The head of a training machine turns on a hollow column, and a cable hose limits how far it may turn. Inside the column stands a fixed post. This part projects from the post and stops the rotation.

Requirements, from the common axis of post and column and from the post's top:
- Post: steel tube, 50.8 mm outside, 3 mm wall.
- Column bore: 101.6 mm. It turns and also rises 300 mm past the post.
- A strip 4.76 mm wide runs down the bore and reaches in to a radius of 41.2 mm. It is the surface to be met. At every height it covers at least the top 30 mm of the post.
- The head must swing 170 degrees each way from the opposite side.
- Load: someone swings the free head against the stop with 200 N at 0.5 m, 100 N m.
- Dry and enclosed, no access after assembly.
- 200 a year.

A plain block does this job, sawn from 9.53 mm flat bar in S235 and welded to the post. It needs no machining, since the weld fills the small gap at the round tube.

It reaches from the post's surface at 25.4 mm to a radius of 49.3 mm. That leaves 1.3 mm to the turning bore at the corners and overlaps the strip by 8.1 mm. Its height is 25.4 mm, flush with the post's top, so the strip meets its full height wherever the column stands.

The strip's inner edge touches first, at about 41 mm: 100 N m / 0.041 m = 2.4 kN. At the weld, 16 mm further in, the section of 25.4 x 9.53 mm sees 2,400 x 16 / 384 = 100 MPa, less than half the yield. Finger and strip together take up just under 10 degrees each side of the meeting point, which leaves the 170 degrees asked for.

The model, in build123d:

```python
"""Twist finger."""

import math
from build123d import *

T10 = 9.53
COLUMN_WALL = 6.35
COLUMN_BORE = 114.3 - 2 * COLUMN_WALL
TWIST_POST_D = 50.8
TWIST_FINGER_H = 25.4


def span(size):
    return size if isinstance(size, tuple) else (-size / 2, size / 2)


def spot(axis, level, at):
    """The point at that level on an axis; at gives its other two coordinates, in the order x, y, z."""
    return Vector({"X": (level, at[0], at[1]), "Y": (at[0], level, at[1]), "Z": (at[0], at[1], level)}[axis])


def unit(way):
    return spot(way[-1], -1 if way[0] == "-" else 1, (0, 0))


def route(corners, closed=False):
    """Lines and arcs through (point, radius) corners."""
    stops = []
    for k, (p, r) in enumerate(corners):
        if not r:
            stops.append((p, None, p))
            continue
        back, on = (corners[k - 1][0] - p).normalized(), (corners[(k + 1) % len(corners)][0] - p).normalized()
        half = math.radians(back.get_angle(on)) / 2
        stops.append((p + back * (r / math.tan(half)), p + (back + on).normalized() * (r / math.sin(half) - r), p + on * (r / math.tan(half))))
    edges = []
    for k, (start, middle, end) in enumerate(stops):
        if middle is not None:
            edges.append(Edge.make_three_point_arc(start, middle, end))
        following = stops[(k + 1) % len(stops)][0]
        if (closed or k < len(stops) - 1) and (following - end).length > 1e-6:
            edges.append(Edge.make_line(end, following))
    return Wire(edges)


def outline(points, axis="Z", level=0):
    """A sketch across an axis; a point's third number is the radius of that corner."""
    return Face(route([(spot(axis, level, p), p[2] if len(p) > 2 else 0) for p in points], closed=True))


def oblong(x, y, r=0):
    (x0, x1), (y0, y1) = span(x), span(y)
    return [(x0, y0, r), (x1, y0, r), (x1, y1, r), (x0, y1, r)]


def prism(points, ends, axis="Z", mode=Mode.ADD):
    start, end = span(ends)
    extrude(outline(points, axis, start), amount=abs(end - start), dir=unit(axis) * math.copysign(1, end - start), mode=mode)


def block(x, y, z, mode=Mode.ADD):
    prism(oblong(x, y), z, mode=mode)


with BuildPart() as finger:
    block((TWIST_POST_D / 2, COLUMN_BORE / 2 - 1.5), T10, (-TWIST_FINGER_H, 0))

result = finger.part
```
